Eighty caps a year are to close the ends of the hollow tracks, 60 x 60 mm with 2 mm corners, in which a gantry's guides run; they keep out glass splinters and spray. Measured down from the track's top face, the chamber reaches from 3 to 56 mm and is 54 mm wide, but two ribs narrow it to 48 mm between 22.5 and 37.5 mm. Inside, a rubber buffer comes to within 5 mm of the track's end. Outside, the table's edge is 10 mm away. No force acts on the cap beyond a passing hand.

Nothing pulls on the cap, so it needs no screws: a plug locates it and a bed of silicone holds and seals it. The plug follows the chamber's outline, ribs included, with 0.3 mm of clearance all round for the sealant and for the spread of print and profile.

The buffer decides how far it goes in. At 4 mm, 1 mm stays free; a deeper plug would soon touch the rubber.

A 3 mm plate with the track's own 60 x 60 mm outline covers the sawn end, the side grooves included, and stays well inside the table's edge.

Eighty small pieces with a stepped outline are a poor case for a mould but pack well into a nylon powder build. The part has no hole and no left or right hand, so one cap fits all four ends.

The part in FreeCAD (millimetres):

```python
"""Track cap."""

import FreeCAD as App
import Part
from FreeCAD import Vector

PROFILE = 60
PROFILE_R = 2
HALF = PROFILE / 2
CAP_T = 3
GUIDE_WALL = 3
GUIDE_FLOOR = 4
GROOVE_W, GROOVE_DEPTH = 9, 3
RAIL_Z = GUIDE_FLOOR - PROFILE
CLEARANCE = 0.3


def chamber_face():
    """The track's chamber less the clearance; x across, y up to the track's top face at 0."""
    side = HALF - GUIDE_WALL - CLEARANCE
    waist = HALF - GROOVE_DEPTH - GUIDE_WALL - CLEARANCE
    top = -GUIDE_WALL - CLEARANCE
    bottom = RAIL_Z + CLEARANCE
    groove = GROOVE_W / 2 + GUIDE_WALL + CLEARANCE
    right = [
        (side, bottom),
        (side, -HALF - groove),
        (waist, -HALF - groove),
        (waist, -HALF + groove),
        (side, -HALF + groove),
        (side, top),
    ]
    left = [(-x, y) for x, y in reversed(right)]
    points = [Vector(x, y, 0) for x, y in right + left]
    return Part.Face(Part.makePolygon(points + points[:1]))


high = PROFILE

plate = Part.makeBox(PROFILE, high, CAP_T, Vector(-HALF, -high, 0))
corners = [e for e in plate.Edges if e.BoundBox.ZLength > CAP_T / 2]
plate = plate.makeFillet(PROFILE_R, corners)

chamber = chamber_face().extrude(Vector(0, 0, -4))
cap = plate.fuse(chamber).removeSplitter()

result = cap
Part.show(result)
```
